Close the wheel side of a two-stage gearbox and hold the outer bearings of its three shafts. The datum is the output axis in the split face; heights are outward from the split.

- Shaft axes: output (0, 0), intermediate (49.2, 57), input (0, 80).
- Bearings start at height 19: output 52 x 15, intermediate 32 x 9, input 28 x 8 mm.
- The output gear, 127.2 mm over its teeth, and the intermediate pinion, 29.4 mm, both reach height 17.
- Only the output shaft comes out, through a 25 x 40 x 5 lip seal that must be replaceable from outside.
- A wheel hub of 134 mm diameter turns at height 44.
- The output bearing takes up to 11 kN, at a floor joint under peak torque.
- Oil-tight, and filled through this part.
- The case will copy its outline, screws and dowels from here.
- 400 a year; only a small mould can be paid for.

The 11 kN enters at the output bearing and must reach the split, so the shape follows that path. A nose round the bearing, 66 mm at its foot and 62 mm at its top, leaves at least 5 mm of wall. Eight ribs carry its load out to a 140 mm drum with 4 mm walls, which clears the gear by 2.4 mm all round. The nose ends at height 42, 2 mm short of the hub.

Thin walls, ribs and blind domes over the other two shafts suit investment casting, which needs only a small mould for the wax. The alloy is A356, aged to T6 for strength.

The split, the bearing seats and the holes for two 5 mm dowels are cut in one set-up, which keeps the shafts parallel. Fourteen M4 screws hold the 4 mm flange down along its winding edge.

The seal is pressed in from outside, past a 30 degree lead-in, onto a shoulder. A raised boss beside the drum takes the fill plug.

The part in FreeCAD (millimetres):

```python
"""Gear cover. The output axis is x = y = 0 and z points outward; the split lies at z = 33, so a height above the split is z - 33."""

import math
import FreeCAD as App
import Part
from FreeCAD import Vector

CLEAR = {3: 3.4, 4: 4.5, 5: 5.5, 6: 6.6, 8: 9, 10: 11}
LEAD_IN = 0.5
HELIX = 15
FIRST_STAGE = (1.0, 17, 88)                     # module, pinion teeth, gear teeth
SECOND_STAGE = (1.5, 17, 80)
MOTOR_RISE = 80


def pitch_r(module, teeth):
    return module * teeth / 2 / math.cos(math.radians(HELIX))


FIRST_CENTRES, SECOND_CENTRES = (pitch_r(m, a + b) for m, a, b in (FIRST_STAGE, SECOND_STAGE))
COUNTER_Y = (SECOND_CENTRES ** 2 - FIRST_CENTRES ** 2 + MOTOR_RISE ** 2) / (2 * MOTOR_RISE)
OUTPUT, COUNTER, INPUT = (0, 0), (math.sqrt(SECOND_CENTRES ** 2 - COUNTER_Y ** 2), COUNTER_Y), (0, MOTOR_RISE)
BEARINGS = {"6001": (12, 28, 8), "6002": (15, 32, 9), "NJ204": (20, 47, 14), "NJ205": (25, 52, 15)}   # ISO 15
WHEEL_BEARINGS = ("NJ204", "NJ205")
OUTER_SEAT = 52
END_FLOAT = 0.2
SPLIT = 33
COVER_FLANGE = 37
COVER_BOSS = 39
BAND_TOP = 56
DOME_TOP = 66
NOSE_TOP = 75
OUTPUT_SEAL = (25, 40, 5)
SEAL_SINK, SEAL_SHOULDER, SEAL_LEAD_IN = 0.5, 1.5, (1, 30)          # below the mouth; width; length and angle
OUTPUT_LOBE_R = 78
COUNTER_LOBE_R = 53
BAND_R = 70
BAND_WALL = 4
TOWER = [(-36, 60), (-36, 90), (-17, 97), (-17, 115), (20, 115), (30, 100), (30, 60)]
SCREW_BOSS_R, LOBE_SCREW_R, TOWER_BOSS, DOME_R = 6, 80, (1.5, 109), 3


def polar(r, angle, about=(0, 0)):
    return about[0] + r * math.cos(math.radians(angle)), about[1] + r * math.sin(math.radians(angle))


COVER_SCREWS = [(-10, 109), (13, 109), (37, 110), (68, 108), (98, 82), (103, 47), (-30, 88), *(polar(LOBE_SCREW_R, a) for a in (136, 156, 195, 232, 270, 308, 346))]
COVER_DOWELS, COVER_DOWEL = [(-83, 6), (86, 15)], (5, 12)
NOSE_D, INPUT_COLLAR_D, INPUT_DOME_D, COUNTER_DOME_D = (66, 62), (50, 45), (40, 36), (45.5, 41)       # at foot and top
NOSE_RIBS, NOSE_RIB_R = (20, 140, 170, 200, 235, 270, 305, 340), 29
COVER_WEBS = [((19, 89), (66, 76), BAND_TOP + 1), ((65, 77), (65, 70), BAND_TOP)]
COVER_RIBS = [((23, 88), (24, 105)), ((45, 82), (48, 106)), ((64, 76), (74, 98)), ((-21, 79), (-34, 77)), *[(polar(20, a, COUNTER), polar(50, a, COUNTER)) for a in (5, -30)]]
FILL_PLUG = (79, 79)
FILL_BOSS_R = 8
FILL_BOSS_TOP = 44
COVER_SEATS = [(OUTPUT, "NJ205", 40), (COUNTER, "6002", 26), (INPUT, "6001", 22)]
RIB_T = 3
BLEND_R = 2
FOOT_R = 1.5
SEAT_RELIEF = 1
PRESS = 0.02
UP, DOWN = Vector(0, 0, 1), Vector(0, 0, -1)


def corner_arc(a, b, c, r):
    """The arc that rounds the corner b between a and c."""
    to_a, to_c = (a - b).normalize(), (c - b).normalize()
    half = to_a.getAngle(to_c) / 2
    trim = r / math.tan(half)
    middle = b + (to_a + to_c).normalize() * (r / math.sin(half) - r)
    return Part.Arc(b + to_a * trim, middle, b + to_c * trim)


def rim(shape, z):
    """The round edges at height z."""
    return [e for e in shape.Edges if len(e.Vertexes) == 1 and abs(e.CenterOfMass.z - z) < 0.01]


def post(place, d, z0, z1, top_d=None):
    """A round or tapered post."""
    if top_d:
        return Part.makeCone(d / 2, top_d / 2, z1 - z0, Vector(*place, z0))
    return Part.makeCylinder(d / 2, z1 - z0, Vector(*place, z0))


def boss(place, d, floor, top, blend, top_d=None):
    """A cast post on the face z = floor, with a fillet round its foot."""
    foot = Vector(d / 2, 0, floor)
    outer = Vector(d / 2 + blend + 0.2, 0, floor)
    head = Vector((top_d or d) / 2, 0, top)
    arc = corner_arc(outer, foot, head, blend)
    section = Part.makePolygon([arc.EndPoint, head, Vector(0, 0, top), Vector(0, 0, floor - 1),
                                Vector(outer.x, 0, floor - 1), outer, arc.StartPoint])
    face = Part.Face(Part.Wire(section.Edges + [arc.toShape()]))
    return face.revolve(Vector(0, 0, 0), UP, 360).translated(Vector(*place, 0))


def hole(place, z, d, depth, way=DOWN):
    """A hole from height z."""
    return Part.makeCylinder(d / 2, depth, Vector(*place, z), way)


def housing_bore(number):
    """The output shaft's bearings are tight in case and cover, which are warmed to take them; the others slide in."""
    return BEARINGS[number][1] - (PRESS if number in WHEEL_BEARINGS else 0)


def seat(place, z, d, depth, edge=LEAD_IN):
    """A bore with a lead-in, up from height z."""
    return [hole(place, z, d, depth, UP),
            Part.makeCone(d / 2 + edge, d / 2, edge, Vector(*place, z), UP)]


def seal_seat(place, z, seal):
    """A lip seal's bore with its lead-in, and the shaft's way through its shoulder, down from height z."""
    (_, d, width), (length, angle) = seal, SEAL_LEAD_IN
    return [hole(place, z, d, width + SEAL_SINK),
            hole(place, z, d - 2 * SEAL_SHOULDER, 2 * width),
            Part.makeCone(d / 2 + length * math.tan(math.radians(angle)), d / 2, length, Vector(*place, z), DOWN)]


def rib(a, b, foot, high, low):
    """A rib from a to b that stands on z = foot and falls from high to low."""
    way = Vector(b[0] - a[0], b[1] - a[1], 0).normalize()
    across = way.cross(UP) * RIB_T
    corners = [Vector(*a, foot), Vector(*b, foot), Vector(*b, low), Vector(*a, high)]
    side = Part.Face(Part.makePolygon(corners + corners[:1]))
    return side.translated(across * -0.5).extrude(across)


def cover_plate():
    """The flange on the split face; the screws' bosses blend into the wall."""
    height = COVER_FLANGE - SPLIT
    points = [Vector(x, y, SPLIT) for x, y in TOWER[::-1]]
    arcs = [corner_arc(a, b, c, 4) for a, b, c in zip(points[-1:] + points[:-1], points, points[1:] + points[:1])]
    edges = []
    for arc, following in zip(arcs, arcs[1:] + arcs[:1]):
        edges += [arc.toShape(), Part.LineSegment(arc.EndPoint, following.StartPoint).toShape()]
    tower = Part.Face(Part.Wire(edges)).makeOffset2D(BLEND_R).extrude(Vector(0, 0, height))

    # everything is drawn larger by the blend, then drawn in again, which rounds the inner corners
    circles = [(OUTPUT, OUTPUT_LOBE_R), (COUNTER, COUNTER_LOBE_R)]
    circles += [(place, SCREW_BOSS_R + 0.3) for place in COVER_SCREWS + COVER_DOWELS]
    lobes = [Part.makeCylinder(r + BLEND_R, height, Vector(*place, SPLIT)) for place, r in circles]
    blank = lobes[0].multiFuse(lobes[1:] + [tower]).removeSplitter()
    top = max(blank.Faces, key=lambda f: f.CenterOfMass.z)
    return top.makeOffset2D(-BLEND_R).extrude(Vector(0, 0, -height))


def cover_room():
    room = [post(OUTPUT, 2 * (BAND_R - BAND_WALL), SPLIT - 2, OUTER_SEAT)]
    for place, number, _ in COVER_SEATS[1:]:
        room.append(post(place, BEARINGS[number][1] + 4, SPLIT - 2, OUTER_SEAT))
    return room[0].multiFuse(room[1:])


def gear_cover_casting():
    """The cover before its bores are cut."""
    bosses = [post(place, 2 * SCREW_BOSS_R - 1, SPLIT + 1, COVER_BOSS) for place in COVER_SCREWS + COVER_DOWELS]
    bosses.append(post(TOWER_BOSS, SCREW_BOSS_R, SPLIT + 1, COVER_BOSS))
    bosses.append(boss(FILL_PLUG, 2 * FILL_BOSS_R, COVER_FLANGE, FILL_BOSS_TOP, FOOT_R))
    band = boss(OUTPUT, 2 * BAND_R, COVER_FLANGE, BAND_TOP, FOOT_R)
    bosses.append(band.makeChamfer(2, rim(band, BAND_TOP)))
    bosses.append(boss(OUTPUT, NOSE_D[0], BAND_TOP, NOSE_TOP, FOOT_R, NOSE_D[1]))
    bosses.append(post(INPUT, INPUT_COLLAR_D[0], SPLIT + 1, BAND_TOP + 2, INPUT_COLLAR_D[1]))
    input_dome = post(INPUT, INPUT_DOME_D[0], BAND_TOP + 1, DOME_TOP, INPUT_DOME_D[1])
    counter_dome = boss(COUNTER, COUNTER_DOME_D[0], COVER_FLANGE, DOME_TOP, FOOT_R, COUNTER_DOME_D[1])
    for dome in (input_dome, counter_dome):
        bosses.append(dome.makeFillet(DOME_R, rim(dome, DOME_TOP)))
    casting = cover_plate().multiFuse(bosses).removeSplitter()

    ribs = []
    for a in NOSE_RIBS:
        ribs.append(rib(polar(NOSE_RIB_R, a), polar(BAND_R - 4, a), BAND_TOP - 1, NOSE_TOP - 4, BAND_TOP + 0.5))
    for a, b, top in COVER_WEBS:
        ribs.append(rib(a, b, SPLIT + 1, top, top))
    for a, b in COVER_RIBS:
        ribs.append(rib(a, b, SPLIT + 1, BAND_TOP - 1, COVER_FLANGE + 0.5))
    casting = casting.multiFuse(ribs).removeSplitter()
    return casting.cut(cover_room()).removeSplitter()


bores = []
for place, number, relief in COVER_SEATS:
    width = BEARINGS[number][2]
    bores += seat(place, OUTER_SEAT, housing_bore(number), width + END_FLOAT)
    bores.append(hole(place, OUTER_SEAT, relief, width + SEAT_RELIEF, UP))
bores += seal_seat(OUTPUT, NOSE_TOP, OUTPUT_SEAL)
for place in COVER_SCREWS:
    bores.append(hole(place, COVER_BOSS, CLEAR[4], COVER_BOSS - SPLIT))
for place in COVER_DOWELS:
    bores.append(hole(place, COVER_BOSS, COVER_DOWEL[0] + 0.02, COVER_BOSS - SPLIT))
bores.append(hole(FILL_PLUG, FILL_BOSS_TOP, 8, FILL_BOSS_TOP - SPLIT))

result = gear_cover_casting().cut(bores).removeSplitter()
Part.show(result)
```
